A gearbox hangs on the shaft it drives and must be kept from turning with it by a link to one fixed pin. With the shaft's axis as datum, the pin is a 12 mm sleeve at x 120, y 90 mm on a fixed plate, and the gearbox's flange stands 15 mm from that plate, is 140 mm across and has four M8 threads on a 115 mm circle at 45°; a hexagon 25 mm across corners at x −78, y 45 and a nut 21 mm across corners at x 112, y 0 stand in the same gap. The reaction is 50 N m at most, the 25 mm shaft with its key standing 3 mm proud has to pass through, the shaft runs slightly out of true, and 30 links are needed a year.

The pin is √(120² + 90²) = 150 mm from the shaft, so it takes 50/0.15 = 333 N. A rigid eye would strain the bearings whenever the shaft runs out, so the eye has a 25 mm hole for a rubber bush on the 12 mm sleeve.

The plate is 10 mm thick, which leaves 5 mm to the fixed plate. No screw head fits in that gap safely, so the four M8 screws are countersunk. Their countersinks are about 4.5 mm deep and leave 5.5 mm of metal under them.

The outline is a 140 mm disc that matches the gearbox's flange, drawn in to an eye of 22 mm radius. It clears the hexagon by 7 mm. Round the bush 9.5 mm of metal remains on each side: 333/(2 × 9.5 × 10) = 1.8 MPa. The 45 mm centre hole lets the shaft and its key through.

It is laser-cut from 6061-T6, then drilled and countersunk in a jig.

The model, in OpenSCAD:

```openscad
// Torque arm. Screwed to the gearbox. Its rubber bush takes the drive's reaction and lets the gearbox follow the shaft's run-out.

$fn = 192;
eps = 0.01;

CLEAR_M8 = 9;  // clearance hole
GEAR_FLANGE_D = 140;
GEAR_PCD = 115;
TORQUE_ARM_T = 10;
TORQUE_PIN_AT = [120, 90];
TORQUE_EYE_R = 22;
BUSH_D = 25;
TORQUE_ARM_HOLE = 45;

SUNK_HEAD_D = 17.92;  // ISO 10642 M8

// Places on a bolt circle.
module ring(diameter, count, start = 0) {
    for (k = [0 : count - 1])
        rotate([0, 0, start + 360 * k / count])
            translate([diameter / 2, 0, 0])
                children();
}

// Through hole with a 90 degree countersink in the face at z = 0.
module countersunk_hole(d, head_d, depth) {
    translate([0, 0, -eps]) {
        cylinder(d = d, h = depth + 2 * eps);
        cylinder(r1 = head_d / 2 + eps, r2 = d / 2, h = (head_d - d) / 2 + eps);
    }
}

module arm_profile() {
    difference() {
        hull() {
            circle(d = GEAR_FLANGE_D);
            translate(TORQUE_PIN_AT) circle(TORQUE_EYE_R);
        }
        translate(TORQUE_PIN_AT) circle(d = BUSH_D);
        circle(d = TORQUE_ARM_HOLE);
    }
}

difference() {
    linear_extrude(TORQUE_ARM_T) arm_profile();
    ring(GEAR_PCD, 4, 45)
        countersunk_hole(CLEAR_M8, SUNK_HEAD_D, TORQUE_ARM_T);
}
```
